For looks only: a slim rod along the side of a toy robot's finger that should pass for polished gold metal. It swings with the finger's first link. At the knuckle, the datum, a 4.7 mm cross axle passes through it and turns freely; the axle ends flush with the rod's outer face, and nothing on its end keeps the rod on. At 24 mm along, a snap pin with a 4.8 mm shank holds it, and the pin's lips need a recess in the outer face. Both reach through a layer 4 mm thick, which is all the depth there is. A child may hook a fingertip round the middle and pull with 10 N. The kits need 150,000 a year.

Two eyes, 7.4 mm in diameter and 3.9 mm thick, sit 24 mm apart. Both have the same 4.9 mm recessed hole: one turns loosely on the axle, the other holds the pin, and the rod fits either way round.

Between them runs a 3.4 mm round bar with two 3.9 mm collars as decoration. The worst pull is straight outward: the knuckle's eye can slide on its axle, so the pin's eye carries all 10 N, from the bar's middle 8.3 mm away. The bending there is 10 x 8.3 = 83 N mm, and the bar's modulus is 3.86 mm³: about 22 MPa, where ABS yields at about 40 MPa. A 2.8 mm bar, with a modulus of 2.2 mm³, would reach 38 MPa, which leaves almost nothing for the sharp corner at the eye or for repeated pulls. The collars are as thick as the eyes, the most that the layer has room for, and stand out 0.25 mm all round the bar.

ABS also takes a metallised coat well, which gives the gold look without the weight or price of metal. The mould parts along the bar's axis, so bar and collars release without slides.

CAD program (CadQuery, mm):

```python
"""Gold bar. Trim: two eyes, three holes apart, and a bar with two collars."""

import cadquery as cq

U = 8.0  # grid pitch
BEAM_W = 7.4
THIN_T = 3.9
HOLE_D, RECESS_D, RECESS_H = 4.9, 6.0, 0.7
SEAM = 0.1
BAR_D = 3.2  # standard clip bar
LEAD_IN = 0.4


def turned(*side):
    """A solid about Z from the (radius, z) points of its side."""
    points = [(0, side[0][1]), *side, (0, side[-1][1])]
    return cq.Workplane("XZ").polyline(points).close().revolve(360, (0, 0, 0), (0, 1, 0))


def pin_hole(thick):
    """What a pin hole takes out: the bore, and a recess at each end, of which the outer one takes the pin's lips."""
    land, out = thick / 2 - RECESS_H, thick / 2 + SEAM / 2
    side = [(HOLE_D / 2, land - LEAD_IN / 2), (HOLE_D / 2 + LEAD_IN / 2, land), (RECESS_D / 2 - SEAM / 2, land), (RECESS_D / 2, out)]
    return turned(*[(r, -z) for r, z in reversed(side)], *side)


eyes = cq.Workplane("XY").pushPoints([(0, 0), (3 * U, 0)]).circle(BEAM_W / 2).extrude(THIN_T / 2, both=True)
bar = cq.Workplane("YZ").circle(BAR_D / 2 + 0.1).extrude(3 * U)  # thick enough for a pull of 10 N at its middle
part = eyes.union(bar)

for x in (1.5 * U - 6.3, 1.5 * U + 6.3):
    collar = cq.Workplane("YZ", origin=(x, 0, 0)).circle(THIN_T / 2).extrude(0.8, both=True)  # flush with the eyes
    part = part.union(collar)

hole = pin_hole(THIN_T)
result = part.cut(hole).cut(hole.translate((3 * U, 0, 0)))
```
